This is the point where a lifting chain takes hold of a rising cab. It projects from the flat outer face of the cab's side plate.

The chain's M20 anchor stands upright, 63 mm out from that face. Below, a sleeve of 30 mm diameter on the anchor presses up against your part and lifts the cab. A spring of 42 mm outside diameter sits around the sleeve and needs a seat there too.

A hydraulic ram stands close by. Its nearest surface is 97 mm from the plate's face, and the part must pass it with clearance.

Two chains share 28 kN, but either must hold all of it if the other breaks. We make 40 a year.

It is a short cantilever, loaded upward 63 mm from its root. If one chain breaks, the moment is 28 kN × 63 mm = 1.76 kN m.

A solid flat bar, 80 mm wide and 30 mm thick, has a section modulus of 12,000 mm³ at the plate. That gives 147 MPa, well below the 345 MPa yield of S355 at this thickness, and half as much in normal work.

The spring reaches 63 + 21 = 84 mm from the plate, so the bar is 89 mm long and seats it fully. That leaves 8 mm to the ram.

The only feature is a 22 mm hole through the thickness for the M20 anchor. The sleeve bears on the flat around it. Two saw cuts and one drilled hole finish the piece, and its square end welds straight to the plate.

CAD program (CadQuery, mm):

```python
"""Anchor lug."""

import cadquery as cq

CLEAR = {3: 3.4, 4: 4.5, 5: 5.5, 6: 6.6, 8: 9, 10: 11, 12: 13.5, 16: 17.5, 20: 22}
RAM_X = 485
PULLEY_TREAD_D = 144
CHAIN_D = 24
CHAIN_R = (PULLEY_TREAD_D + CHAIN_D) / 2
CARRIAGE_X = (318, 338)
CAB_ANCHOR_X = 427
CAB_ANCHOR_SECTION = (80, 30)


width, thick = CAB_ANCHOR_SECTION
lug = (
    cq.Workplane("XY", origin=(0, 0, -thick))
    .box(CAB_ANCHOR_X - CARRIAGE_X[1], width, thick, centered=(False, True, False))
    .faces(">Z")
    .workplane(origin=(RAM_X - CHAIN_R - CARRIAGE_X[1], 0, 0))
    .hole(CLEAR[20])
)

result = lug
```
